Each tail boom of a drone carries a fin. This part covers the outer half of the left boom end and fin, up to their common mid-plane. Measure aft from the boom joint and up the fin from the boom's axis, in mm.

- The boom is 76 across at 22 aft, where a ring's rim ends, and 68 at 517; its round end is at 551. The ring's spigot runs on to 44 aft, 1.17 inside the surface, and is glued to the skin.
- The fin's nose runs from 288 aft at the axis to 535 at height 340, where a tail corner meets it. The section is about 13% thick; its chord takes in the rudder and ends at 623 aft at the axis and 738 at height 340.
- The rudder's hinge line runs from 549 to 691 aft over the same height; keep 3 ahead of it.
- Hinge legs, 4 thick, cross at 58, 200 and 340 along that line.
- A latch needs a pocket 22 wide, centred at 620 aft, from height 297 to the top.
- The inner frame stands 1.17 inside the surface.
- Side load about 40 N. Make 60 a year.

Fin and boom end share one skin. A separate fin would put a glued seam where its side load enters the boom. Splitting the pair along the mid-plane lets each half leave a hollow mould, and the bond to the other half runs round the edge.

The material is 1 mm polycarbonate, light and tough enough for handling, since a frame inside carries the load. The boom's half-round stretches the sheet by π/2, so there it thins to about 0.64 mm on average, and to about 0.5 at the round end. Thicker sheet would leave the fin's wall too thick for the frame, so keep to 1 mm and use a gap-filling adhesive: in the boom it has about 0.5 mm to fill, not 0.17. The skin starts 0.3 mm behind the ring's rim and stops 0.3 mm below the tail corner.

At the rear the sheet turns in to the mid-plane and forms half of a closing wall, 3 mm ahead of the hinge line. Three notches, 5 mm wide, let the hinge legs through to the frame. The latch pocket is cut out as a rounded opening that runs through the top edge, so the latch can reach its catch on the tail corner.

CAD program (build123d, mm):

```python
"""Fin outer skin left.

The origin is on the boom's axis at the joint; x runs forward, so aft is -x, and z outward from the mid-plane.
The right skin is drawn, with its fin toward +y, and mirrored: the left fin rises toward -y. s is the height up the fin.
"""

import math
from functools import cache
from types import SimpleNamespace
from build123d import *

SKIN = 1
BOND = 0.09  # half of the bond line between two skins
SEAM = 0.3  # between a skin's end and its neighbour
EDGE = SKIN  # half the thickness of a trailing edge
PILOT, WIDE_PILOT = 1.7, 2.2  # for 2.2 and 2.9 tapping screws
CLEAR = {2.2: 2.5, 3: 3.4, 4: 4.5, 5: 5.5, 6: 6.6}
FAR = 2000  # reaches past any piece
UPPER = ((0, 0), (0, 0.075), (0.22, 0.19), (0.6, 0.1), (1, 0))
LOWER = ((0, 0), (0, 0.055), (0.2, 0.055), (0.6, 0.022), (1, 0))
EVEN = ((0, 0), (0, 0.05), (0.22, 0.09), (0.6, 0.062), (1, 0))
WING_FOIL, TAIL_FOIL = (UPPER, LOWER), (EVEN, EVEN)
ROOT_CHORD = 360
TIP_CHORD = 242
HALF_SPAN, BOOM_Y, SADDLE_HALF = 1900, 540, 45
PANEL_Y = BOOM_Y + SADDLE_HALF
PANEL = HALF_SPAN - PANEL_Y
AILERON_SPAN, AILERON_HINGE_X, AILERON_HINGE_Z = (730, 1240), (-262, -196), 4
AILERON_LINK = 90
BOOM_D = 76
BOOM_R = BOOM_D / 2
FIN_S = 340
FIN_NOSE, FIN_HINGE, FIN_TAIL = (-288, -535), (-549, -691), (-623, -738)  # x at s = 0 and at FIN_S
TAIL_RING, TAIL_END, TAIL_END_R = 22, -551, 34
FIN_LATCH_X = -620
FIN_LATCH_Z = 4.5
RUDDER_HINGES = (58, 200, 340)
RUDDER_LINK = 90
TAIL_GAP = 3  # from a hinge line to the fixed surface
TAILPLANE_CHORD = 216
TAILPLANE_HINGE = -154
ELEVATOR_HALF = 338
HINGE_LEG_D = 4
SERVO_Y = 19.6
STANDARD = SimpleNamespace(
    name="Servo", case=(40.4, 20), ears=(54.5, 2.5), axis=10.1, down=26.7, boss=13, holes=(49.5, (-5, 5)), socket=(-20, 0), torque=(1, 3.2),
    screw="Unit screw", bore=CLEAR[3], pilot=WIDE_PILOT, link=55, arm=22, horn="Horn", heel=-38,
    rod="Pushrod", post=(8, 10, 8.5),
    cover=((34, 96), (-22, 60)), screws=[(x, y) for x in (41, 89) for y in (-17.5, 55.5)], opening=[((34, 96), (-13, 51))],
    ribs=[((36.6, 44.6), (SERVO_Y, 50.5)), ((85.6, 93.6), (SERVO_Y, 50.5)), ((92.8, 95.6), (-12.5, 50.5))],
    mouth=47, dome=((-5, (55, 2.5), (27, 15.5)), (-22, (55, 2.5), (23.5, 13.5)), (-30.5, (55, 2.5), (14, 9))))
SLIM = SimpleNamespace(
    name="Slim servo", case=(30, 10), ears=(42, 1.5), axis=5.5, down=22, boss=9, holes=(36, (0,)), socket=(-17, 0), torque=(0.4, 1.1),
    screw="Skin screw", bore=CLEAR[2.2], pilot=PILOT, link=49, arm=20, horn="Rudder horn", heel=-26,
    rod="Short pushrod", post=(6, 8, 4),
    cover=((35.5, 80.5), (-10, 43)), screws=[(77, -6), (77, 39), (40, 39)],
    opening=[((35.5, 72), (-7.5, 28.5)), ((35.5, 80.5), (0, 28.5)), ((42.5, 74.5), (0, 42.5))], ribs=[],
    mouth=45, dome=((-10, (54, 10.5), (20, 20)), (-21.5, (52.5, 5.5), (16.5, 15)), (-28.5, (49, 2.5), (12.5, 10))))
LATCH_SEAM = 12.4
RECESS_X, RECESS_W = (-31, 23.4), 22
CUT, KEEP = Mode.SUBTRACT, Mode.INTERSECT
Y = Vector(0, 1, 0)
Z = Vector(0, 0, 1)


def block(xs, ys, zs, mode=Mode.ADD):
    """A box between the given limits, in the open builder."""
    with Locations((min(xs), min(ys), min(zs))):
        Box(*(abs(b - a) for a, b in (xs, ys, zs)), align=Align.MIN, mode=mode)


def frame(origin, z_dir, x_dir=None):
    return Plane(origin, x_dir=x_dir, z_dir=z_dir).location


def between(pair, share):
    return pair[0] + (pair[1] - pair[0]) * share


def bezier(net, t):
    while len(net) > 1:
        net = [between(pair, t) for pair in zip(net, net[1:])]
    return net[0]


def foil_side(shape, chord, up, inset=0.0, length=None, start=0.0):
    """One side of an aerofoil in XZ, nose at the origin: inset inside the outline, and cut off at length."""
    net = [Vector(-u * chord, 0, v * chord + BOND + EDGE * u) for u, v in shape]
    slopes = [b - a for a, b in zip(net, net[1:])]
    end, low, high = inset - (length or chord), 0.0, 1.0
    for _ in range(30):
        low, high = ((low + high) / 2, high) if bezier(net, (low + high) / 2).X > end else (low, (low + high) / 2)
    points = []
    for t in (high * k / 12 for k in range(13)):
        way = bezier(slopes, t).normalized()
        points.append(bezier(net, t) + Vector(-way.Z, 0, way.X) * inset)
    points[0], points[-1] = Vector(-inset, 0, start), Vector(end, 0, points[-1].Z)
    ways = [bezier(slopes, t) * (high * (len(net) - 1)) for t in (0, high)]
    ways[0] *= 1 - inset * 0.75 * -net[2].X / slopes[0].Z ** 2  # the nose's radius shrinks by the inset
    flip = lambda v: Vector(v.X, 0, up * v.Z)
    return Edge.make_spline([*map(flip, points)], [*map(flip, ways)], parameters=[k / 12 for k in range(13)], scale=False)


def foil(shapes, chord, inset=0.0, length=None):
    """The closed outline."""
    top, bottom = (foil_side(shape, chord, up, inset, length) for shape, up in zip(shapes, (1, -1)))
    return Wire([top, Edge.make_line(top @ 1, bottom @ 1), bottom])


def spanwise(outline, span, count=2, nose=lambda y: 0):
    """A loft along y through outline(y)."""
    stations = [between(span, k / (count - 1)) for k in range(count)]
    return Solid.make_loft([Pos(nose(y), y, 0) * outline(y) for y in stations], ruled=count == 2)


def panel_chord(y):
    return ROOT_CHORD - (ROOT_CHORD - TIP_CHORD) * (y / PANEL) ** 3


def fin_chord(s):
    return between(FIN_NOSE, s / FIN_S) - between(FIN_TAIL, s / FIN_S)


@cache
def panel_body(inset=0.0, length=None):
    return spanwise(lambda y: foil(WING_FOIL, panel_chord(y), inset, length), (-20, PANEL + 20), 8)


@cache
def tailplane_body(inset=0.0):
    return spanwise(lambda y: foil(TAIL_FOIL, TAILPLANE_CHORD, inset), (-ELEVATOR_HALF - 20, ELEVATOR_HALF + 20))


@cache
def fin_body(inset=0.0, fixed=False):
    """The fin with its rudder, or only the fixed part, closed ahead of the hinge line."""
    length = lambda s: fin_front(s) if fixed else None
    return spanwise(lambda s: foil(TAIL_FOIL, fin_chord(s), inset, length(s)), (2 * inset, FIN_S + 20 + inset), nose=lambda s: between(FIN_NOSE, s / FIN_S))


def fin_front(s):
    return between(FIN_NOSE, s / FIN_S) - between(FIN_HINGE, s / FIN_S) - TAIL_GAP / math.cos(math.radians(RUDDER_SWEEP))


AILERON_SWEEP = math.degrees(math.atan2(AILERON_HINGE_X[1] - AILERON_HINGE_X[0], AILERON_SPAN[1] - AILERON_SPAN[0]))
RUDDER_SWEEP = math.degrees(math.atan2(FIN_HINGE[0] - FIN_HINGE[1], FIN_S))
AILERON = Pos(AILERON_HINGE_X[0], AILERON_SPAN[0], AILERON_HINGE_Z) * Rot(0, 0, -AILERON_SWEEP)
RUDDER = Pos(FIN_HINGE[0], 0, 0) * Rot(0, 0, RUDDER_SWEEP)
ELEVATOR = Pos(TAILPLANE_HINGE, 0, 0)
AILERON_SERVO, RUDDER_SERVO, ELEVATOR_SERVO = AILERON * Pos(0, AILERON_LINK, 0), RUDDER * Pos(0, RUDDER_LINK, 0), ELEVATOR
SERVOS = {"aileron": STANDARD, "rudder": SLIM, "elevator": STANDARD}
FIN_LATCH = frame((FIN_LATCH_X, FIN_S - LATCH_SEAM, FIN_LATCH_Z), Z, Y)


@cache
def recess():
    """The rounded rectangle that a latch lies in."""
    with BuildPart() as part:
        with BuildSketch():
            with Locations((sum(RECESS_X) / 2, 0)):
                RectangleRounded(RECESS_X[1] - RECESS_X[0], RECESS_W, 7)
        extrude(amount=40)
    return part.part


def cover_prism(bay, margin=0.0):
    xs, ys = SERVOS[bay].cover
    with BuildPart() as part:
        block((xs[0] - margin, xs[1] + margin), (ys[0] - margin, ys[1] + margin), (-40, -AILERON_HINGE_Z))
        fillet(part.edges().filter_by(Axis.Z), 4 + margin)
    return part.part


def cover_window(bay):
    add(BAYS[bay][1] * cover_prism(bay, SEAM), mode=CUT)


BAYS = {"aileron": (panel_body, AILERON_SERVO), "rudder": (fin_body, RUDDER_SERVO), "elevator": (tailplane_body, ELEVATOR_SERVO)}


@cache
def tail_boom_body(inset=0.0):
    slope = (BOOM_R - TAIL_END_R) / (-TAIL_RING - TAIL_END - TAIL_END_R)
    with BuildPart() as part:
        with BuildSketch(Plane.XZ):
            with BuildLine():
                dome, radius = TAIL_END + TAIL_END_R, TAIL_END_R - inset
                Polyline((dome - radius, 0), (inset, 0), (inset, BOOM_R + slope * (TAIL_RING + inset) - inset), (dome, radius))
                CenterArc((dome, 0), radius, 90, 90)
            make_face()
        revolve(axis=Axis.X)
    return Rot(180, 0, 0) * part.part


@cache
def tail_body(inset=0.0):
    with BuildPart() as part:
        add(tail_boom_body(inset))
        add(fin_body(inset, True))
    return part.part


def fin_skin(up):
    with BuildPart() as part:
        add(tail_body())
        add(tail_body(SKIN), mode=CUT)
        block((-FAR, -TAIL_RING - SEAM), (-100, FIN_S - SEAM), (up * BOND, up * 100), KEEP)
        with BuildSketch(Plane(RUDDER)):  # notches for the hinges
            with Locations(*[(TAIL_GAP - 2, y) for y in RUDDER_HINGES]):
                SlotOverall(9, HINGE_LEG_D + 1)
        extrude(amount=20, both=True, mode=CUT)
        if up > 0:
            add(FIN_LATCH * recess(), mode=CUT)
        else:
            cover_window("rudder")
    return part.part


@cache
def make_fin_outer_skin_right():
    return fin_skin(1)


shape = make_fin_outer_skin_right()

with BuildPart() as part:
    add(mirror(shape, Plane.XZ, mode=Mode.PRIVATE))

result = part.part
```
